- Folding handle on the cover of a robot vacuum's dirt bin. The user hooks a finger in and lifts the bin straight up.
- Datum: bin's centre line x 0; y rearward, z up. Cover's top at z 71; folded, the handle must not stand above it.
- Hinge axis: along x at y 31, z 68, on two steel pins, 2 × 12, that bear in the cover at x ±37.3.
- Room in the cover: x ±36.4, y −14.4 to 34.3, its front a half circle about (0, 22), down to z 64.8. A rest at (0, −10) has its top at z 68.
- The wall at y 34.3 stops the handle when it stands upright.
- Load: a hard tug of 30 N.
- Dusty or wet hands. 50,000 a year.

The handle lies in a shallow recess, so it is a flat D, 72 wide and 3 thick, from the rest at z 68 up to the cover's top. A 28 mm hole lets a finger in; its upper edge is flared by 0.8 so it doesn't cut. When the handle stands up, the finger bears on both edges, and a sharp lower one would cut into it, so that one is rounded by 0.8 too. The mould's halves therefore meet inside the hole, 0.8 above the handle's underside.

The straight rear edge is rounded about the hinge axis with a radius of 3, which clears the wall at y 34.3 by 0.3 as it turns. Past upright, its flat face meets that wall and stops it at about 95°. Only the outer 8 mm at each end are full knuckles, with 6.5 deep press holes for the pins.

When it stands up, a 30 N tug pulls on the band ahead of the hole, 10 wide and 3 thick. Over 28 mm that bends it by about 105 N·mm, only 2 MPa, so ABS is ample and can be moulded in a signal colour. The pin holes lie across the mould's pull and need two small slides.

The model, in CadQuery:

```python
"""Bin handle."""

import math
import cadquery as cq

SIDES = (1, -1)
PIN_D = 2
PIN_SEAT = PIN_D - 0.03
BIN_TOP = 71
HANDLE_R = 36
HANDLE_Y = 31
HANDLE_Z = 68
HANDLE_HOLE = 29
KNUCKLE_R = 3

centre = HANDLE_Y - 9
plate = (
    cq.Workplane("XY", origin=(0, 0, HANDLE_Z))
    .moveTo(-HANDLE_R, HANDLE_Y)
    .lineTo(-HANDLE_R, centre)
    .threePointArc((0, centre - HANDLE_R), (HANDLE_R, centre))
    .lineTo(HANDLE_R, HANDLE_Y)
    .close()
    .extrude(KNUCKLE_R)
)

k = KNUCKLE_R * math.sqrt(0.5)
back = (
    cq.Workplane("YZ", origin=(-HANDLE_R, HANDLE_Y, HANDLE_Z))
    .lineTo(KNUCKLE_R, 0)
    .threePointArc((k, k), (0, KNUCKLE_R))
    .close()
    .extrude(2 * HANDLE_R)
)
handle = plate.union(back)

for side in SIDES:
    knuckle = (
        cq.Workplane("YZ", origin=(side * (HANDLE_R - 8), HANDLE_Y, HANDLE_Z))
        .circle(KNUCKLE_R)
        .extrude(side * 8)
    )
    pin_hole = (
        cq.Workplane("YZ", origin=(side * (HANDLE_R - 6.5), HANDLE_Y, HANDLE_Z))
        .circle(PIN_SEAT / 2)
        .extrude(side * 6.5)
    )
    handle = handle.union(knuckle).cut(pin_hole)

finger_hole = (
    cq.Workplane("XZ", origin=(0, 10, 0))
    .polyline([
        (0, HANDLE_Z),
        (HANDLE_HOLE / 2 - 0.5, HANDLE_Z),
        (HANDLE_HOLE / 2 - 0.4, BIN_TOP - 0.8),
        (HANDLE_HOLE / 2 + 0.4, BIN_TOP),
        (0, BIN_TOP),
    ])
    .close()
    .revolve(360, (0, 0), (0, 1))
)
handle = handle.cut(finger_hole)

# the hole's lower edge is rounded, as the finger bears on it too when the handle stands up
result = handle.edges(cq.selectors.NearestToPointSelector((0, 10, HANDLE_Z))).fillet(0.8)
```
